Service staff must be able to open a heat exchanger's drain with their fingers, and close it again so that it holds 12 bar however hard they tighten it. Design the plug, without its bought seal.

It goes into a boss of stainless steel 304. Measured from the floor of the boss's recess, an M8 × 1 thread runs 10 mm inwards. Outwards, the recess is a smooth 12.5 mm bore, 4.5 mm deep, and its last 1.3 mm flares at 20° a side.

The plug may stand up to 25 mm above that floor, and fingers have free room all round. Water or 30% glycol wets it, at 5 to 120 °C. It stays shut for months, then has to come out without seizing. Each unit has two, so 40,000 a year.

To make the seal independent of the hand, the plug stops metal to metal: its shoulder lands on the recess floor. A 10 × 1.5 mm O-ring seals radially in the smooth bore.

The groove is 10.3 mm across and 2 mm wide, 1 to 3 mm above the floor, so the ring stays below the flare. It stretches the ring 3%, squeezes it 26% and is 80% full.

At 12 bar the plug is pushed with 1.2 × 123 = 147 N. The 6.6 mm relief under the shoulder, its thinnest section, sees about 4 MPa. Strength is no issue, so I choose for the thread: C360 brass, nickel-plated, doesn't gall in stainless steel as a steel plug could.

The 12.4 mm neck guides the plug in the bore. The head is 15.5 mm across and 10 mm tall, knurled for fingers, and stays 1 mm off the boss so that only the shoulder stops.

Everything is round, so it is turned from bar. The relief gives the thread tool room to run out.

CAD program (CadQuery, mm):

```python
"""Drain plug. Z = 0 is the shoulder that stops on the floor of the boss's recess. The head's knurl isn't drawn"""

import cadquery as cq

LEAD_IN, UNDERCUT = 0.65, 0.7  # of a thread, in pitches
RELIEF_H, EDGE = 2, 0.3
DRAIN_D, DRAIN_PITCH = 8, 1  # M8 x 1
RECESS_D, RECESS_H = 12.5, 4.5  # the bore that the O-ring seals in
GROOVE_D, GROOVE_W, GROOVE_Z = 10.3, 2, 2  # stretches the O-ring 3% and squeezes it 26%
GLAND_D = RECESS_D - 0.1  # the plug's neck
HEAD_D, HEAD_H, HEAD_EDGE, HEAD_GAP = 15.5, 10, 0.4, 1
HEAD_Z = RECESS_H + HEAD_GAP
SHANK_H, RELIEF_D = 10, DRAIN_D - 2 * UNDERCUT * DRAIN_PITCH

groove = (
    cq.Workplane("XY", origin=(0, 0, GROOVE_Z - GROOVE_W / 2))
    .circle(HEAD_D / 2)
    .circle(GROOVE_D / 2)
    .extrude(GROOVE_W)
)

plug = (
    cq.Workplane("XY", origin=(0, 0, HEAD_Z))
    .circle(HEAD_D / 2)
    .extrude(HEAD_H)
    .edges("%CIRCLE")
    .chamfer(HEAD_EDGE)
    .faces("<Z")
    .workplane()
    .circle(GLAND_D / 2)
    .extrude(HEAD_Z)
    .faces("<Z")
    .edges()
    .chamfer(EDGE)
    .cut(groove)
    .faces("<Z")
    .workplane()
    .circle(RELIEF_D / 2)
    .extrude(RELIEF_H)
    .faces("<Z")
    .workplane()
    .circle(DRAIN_D / 2)
    .extrude(SHANK_H - RELIEF_H)
    .faces("<Z")
    .edges()
    .chamfer(LEAD_IN * DRAIN_PITCH)
)

result = plug
```
